A spraying drone has two flat decks of 2 mm sheet, 60 mm apart. Four rails between them frame the tank opening and make the decks act as one stiff box.

- Each deck is held by M4 screws at 30 and 115 mm either side of the rail's middle.
- On the rear rail, the upper deck also takes M4 screws at +60, +91 and -91 mm, for the tank's key and latches.
- The strip of deck over a rail is 20 mm wide at its narrowest, with the screws on its middle line. Nothing may stand out into the openings.
- Two 6.3 mm power leads and several thin ones run along the side rails.
- Load: the full tank in a 4 g landing, 470 N down on each side rail, through a pad 150 mm long that lies on the rail's middle line, its centre 31.5 mm forward of the rail's.
- Wet with crop chemicals.
- 1,200 a year; one part for all four places is wanted.

The rail has to space two decks, take screws from both sides and leave room for leads. An open channel does all three. It is 60 mm high, 20 mm wide and 260 mm long, and the leads lie inside it.

The 470 N is light work: even if the 2 mm web took it all in shear over its 48 mm height, that is 5 MPa. Bending asks more of it, as the load stands 9 mm to the side of the web: 470 × 9 = 4230 N mm, over the pad's 150 mm of web, is 42 MPa at most. 6061-T6 yields at about 240. The threads set the flanges. At 6 mm they hold more than eight turns of M4, so no nuts have to be reached inside the frame.

The section is constant, so I have it extruded in 6061-T6, then saw, drill and tap it in a jig and anodise it against the chemicals. All four rails get the three extra holes in the upper flange. They cost little and keep it to one part.

The part in build123d (millimetres):

```python
"""Frame rail. An open channel, in which the leads run."""

import math
from collections import namedtuple
from build123d import *

Z = Vector(0, 0, 1)
SIDES = (1, -1)
PITCH = {3: 0.5, 4: 0.7, 5: 0.8, 6: 1.0, 12: 1.5, 18: 1.5, 20: 1.5}  # fine from M12 on
Bore = namedtuple("Bore", "at along d depth tap", defaults=(0,))  # tap: length of thread, d being its major size
FRAME_H = 60
RAIL_L, RAIL_W, RAIL_FLANGE, RAIL_WEB, RAIL_SCREWS = 260, 20, 6, 2, (-115, -30, 30, 115)
RAIL_MID = 83
KEY_SCREW = 60
LATCH_X = 103
LATCH_SCREW = 12


def outline(points, plane=Plane.XY):
    """A closed outline through (x, y) or (x, y, corner radius)."""
    corners = []
    for before, here, after in zip(points[-1:] + points, points, points[1:] + points[:1]):
        p, radius = Vector(*here[:2]), here[2] if len(here) > 2 else 0
        a, b = (Vector(*before[:2]) - p).normalized(), (Vector(*after[:2]) - p).normalized()
        half = math.acos(max(-1, min(1, a.dot(b)))) / 2
        reach, rise = radius / math.tan(half), radius / math.sin(half) - radius
        corners.append([p + a * reach, p + (a + b).normalized() * rise, p + b * reach] if radius else [p])
    with BuildSketch(plane) as sketch:
        with BuildLine():
            for corner, following in zip(corners, corners[1:] + corners[:1]):
                if len(corner) == 3:
                    ThreePointArc(*corner)
                if (following[0] - corner[-1]).length > 1e-6:
                    Line(corner[-1], following[0])
        make_face()
    return sketch.sketch


def turned(profile, mode=Mode.ADD, plane=Plane.XY):
    """Revolves (radius, height) points about the plane's normal."""
    side = Plane(plane.origin, x_dir=plane.x_dir, z_dir=-plane.y_dir)
    revolve(outline(profile, side), Axis(plane.origin, plane.z_dir), mode=mode)


def rod(at, along, d, length, mode=Mode.ADD):
    with Locations(Plane(at, z_dir=along)):
        Cylinder(d / 2, length, align=(Align.CENTER, Align.CENTER, Align.MIN), mode=mode)


def drilled(bores):
    for bore in bores:
        core = (bore.d - PITCH[bore.d]) / 2 if bore.tap else bore.d / 2
        if 0 < bore.tap < bore.depth:
            profile = [(0, 0), (bore.d / 2, 0), (bore.d / 2, bore.tap), (core, bore.tap), (core, bore.depth), (0, bore.depth + 0.6 * core)]
            turned(profile, Mode.SUBTRACT, Plane(bore.at, z_dir=bore.along))
        else:
            rod(bore.at, bore.along, bore.d, bore.depth, Mode.SUBTRACT)


KEY_HOLES = [(x, RAIL_MID) for x in (KEY_SCREW, RAIL_SCREWS[2])]
LATCH_HOLES = [(s * (LATCH_X + by), RAIL_MID) for by in (-LATCH_SCREW, LATCH_SCREW) for s in SIDES]


def rail_section():
    w, h = RAIL_W / 2, FRAME_H / 2
    return outline([(w, -h, 0.5), (w, h, 0.5), (-w, h, 0.5), (-w, h - RAIL_FLANGE, 0.5), (w - RAIL_WEB, h - RAIL_FLANGE, 2),
                    (w - RAIL_WEB, RAIL_FLANGE - h, 2), (-w, RAIL_FLANGE - h, 0.5), (-w, -h, 0.5)], Plane.YZ)


RAIL_BORES = [Bore((x, 0, s * FRAME_H / 2), -s * Z, 4, RAIL_FLANGE, RAIL_FLANGE) for x in RAIL_SCREWS for s in SIDES] + [
    Bore((x, 0, FRAME_H / 2), -Z, 4, RAIL_FLANGE, RAIL_FLANGE) for x, y in KEY_HOLES[:1] + LATCH_HOLES[:2]]

with BuildPart() as part:
    extrude(rail_section(), RAIL_L / 2, both=True)
    drilled(RAIL_BORES)

result = part.part
```
